- Job: an upright in the base cabinet of a machine. One stands between the two front doors; one stands in each side wall, where two wall panels meet.
- It fits between a lower and an upper horizontal tube, both of mild steel and 38.1 mm square, whose facing sides are 532.7 mm apart.
- At the front it hides behind a 40 mm wide strip of the front skin.
- The front one carries a magnetic door catch on its left and right sides. Each catch has two 4.5 mm holes, 22 mm above and below mid-height, 26.5 mm behind the upright's front face. A door pulls with 40 N.
- Load: at worst, the two side uprights share the whole machine's 260 kg, so 1,275 N each in compression.
- Indoors.
- 600 a year.

The upright has to fill a gap, take 1,275 N and hold two catches. Square S235 tube of 38.1 mm with a 2 mm wall matches the tubes above and below, so the faces are flush for welding, and it stays behind the 40 mm strip.

It is sawn to 532.7 mm. Two 3.3 mm holes go through both side walls, 44 mm apart, so one drilling serves the left and right catches; 4.2 mm tapping screws cut their own thread in the wall. At the holes about 265 mm2 of steel is left: 1,275 / 265 = 4.8 MPa, so strength doesn't set the wall.

The side uprights don't need the holes. They get them anyway, so that the shop saws, drills and stocks one part.

The part in CadQuery (millimetres):

```python
"""Mullion. The origin is on the tube's axis at mid-height, and the front face is at y = -TUBE / 2.

MAGNET_Y and LEG_YS count from the outside of the front skin, which lies on that face.
"""

import cadquery as cq

SIDES = (-1, 1)
SKIN = 1.52
PLATE = 9.53
PILOT = 3.3  # for 4.2 tapping screws
DEPTH = 950
DECK_Z = 738
CASTOR_H = 110
TUBE, TUBE_WALL, TUBE_R = 38.1, 2, 4
FRAME_Z0, FRAME_Z1 = CASTOR_H + PLATE, DECK_Z - PLATE
LEG_YS = (SKIN + TUBE / 2, DEPTH - SKIN - TUBE / 2)
LEG_L = FRAME_Z1 - FRAME_Z0
MULLION_L = LEG_L - 2 * TUBE
MAGNET_Y, MAGNET_PITCH = 28, 44


def tube(length):
    return (
        cq.Workplane("XY")
        .box(TUBE, TUBE, length)
        .edges("|Z")
        .fillet(TUBE_R)
        .faces("|Z")
        .shell(-TUBE_WALL)
    )


holes = (
    cq.Workplane("YZ", origin=(-TUBE / 2, 0, 0))
    .pushPoints([(MAGNET_Y - LEG_YS[0], s * MAGNET_PITCH / 2) for s in SIDES])
    .circle(PILOT / 2)
    .extrude(TUBE)
)

mullion = tube(MULLION_L).cut(holes)

result = mullion
```
